We need a cover for the end of a transformer core that also presses the core's sheets together from above. Measure x from mid-width, y outward from the core end's inner face, and z up from its underside.

The core end is a stack of steel sheets: x = ±72, y = 0 to 36, z = 0 to 100. An earthing strip stands 0.6 mm proud of one side. Two M6 studs at x = ±54, y = 18 pull your part down on the stack. They run in insulating tubes of 8 mm outside diameter that rise to z = 101.5. A foot below ends in an edge 50 mm wide at y = 37, z = −3 to 0, and your part has to meet that edge. Brackets 18 mm wide will stand on top at x = ±63, near the outer edge.

Coils and their bobbins lie behind y = −0.5, and taped leads cross above z = 108. Air is at 40 °C, damp and dusty. The foot and brackets are welded to your part, and core, coils and frame are then dipped in paint and baked as one. Yearly need: 3,000.

A box with four faces, open to the coils and the floor, does both jobs from one blank. I choose 2 mm DC01, laser cut, with the sides and then the top folded from the end face at a 1 mm inside radius. It goes in bare, as the paint dip keeps the damp off the steel.

The top lies directly on the stack, so the studs squeeze it flat and do not bend it across a gap. Its two holes are 8.5 mm, to let the 8 mm tubes through.

Inside, the box is 146 mm wide, 1 mm clear of the stack at each side, which leaves 0.4 mm beside the earthing strip. The end face's inner side is at y = 37 and its lower edge at z = −3, so it meets the foot's edge over the full thickness. The top laps over the sides with a 0.2 mm seam, and the corners are notched where the folds meet. The open edge stops at y = 0.5, short of the coils.

The part in build123d (millimetres):

```python
"""Housing. Covers a yoke, the core's end; its top is the upper jaw of the core clamp.

The origin is the transformer's, not the brief's: the core end's inner face is at y = -59,
outward is towards -y, and the core's underside is at z = 40.
"""

from build123d import *

THIN = 2
THIN_R = 1
THICK = 3
LIMB, CORE_H, WINDOW_W, WINDOW_L = 36, 100, 72, 118
CORE_HOLE = 8.5
CORE_Z = 40
CORE_L = WINDOW_L + 2 * LIMB
LIMB_X, YOKE_Y = (WINDOW_W + LIMB) / 2, (WINDOW_L + LIMB) / 2
AXIS_Z, CORE_TOP = CORE_Z + CORE_H / 2, CORE_Z + CORE_H
HOUSING_W, HOUSING_D, SEAM = 150, 38.5, 0.2
HOUSING_Y = CORE_L / 2 + THIN_R + THIN
HOUSING_Z, HOUSING_TOP = CORE_Z - THICK, CORE_TOP + THIN
WEB_Y = HOUSING_Y - HOUSING_D
ON_FLOOR = (Align.CENTER, Align.CENTER, Align.MIN)
HANGING = (Align.CENTER, Align.CENTER, Align.MAX)
STUD_HOLES = [(x, -YOKE_Y) for x in (-LIMB_X, LIMB_X)]


def bent(plane, middle_line, t, r):
    """The section of a bent sheet."""
    with BuildSketch(plane) as section:
        with BuildLine():
            FilletPolyline(middle_line, radius=r + t / 2)
        trace(line_width=t)
    return section.sketch


x, y, z = (HOUSING_W - THIN) / 2, THIN / 2 - HOUSING_Y, HOUSING_TOP - THIN / 2
bend = THIN + THIN_R
with BuildPart() as housing:
    walls = [(-x, -WEB_Y), (-x, y), (x, y), (x, -WEB_Y)]
    extrude(bent(Plane.XY.offset(HOUSING_Z), walls, THIN, THIN_R), HOUSING_TOP - bend - HOUSING_Z, dir=(0, 0, 1))
    extrude(bent(Plane.YZ, [(y, AXIS_Z), (y, z), (-WEB_Y, z)], THIN, THIN_R), HOUSING_W / 2 - bend, both=True)
    with Locations((0, -WEB_Y - (HOUSING_D - bend) / 2, CORE_TOP)):  # laps the sides; notched corners
        Box(HOUSING_W, HOUSING_D - bend, THIN, align=ON_FLOOR)
        with Locations((-x, 0, -SEAM), (x, 0, -SEAM)):
            Box(THIN, HOUSING_D - bend, bend, align=HANGING)
    with Locations(Plane.XY.offset(HOUSING_TOP)), Locations(STUD_HOLES):
        Hole(CORE_HOLE / 2)

result = housing.part
```
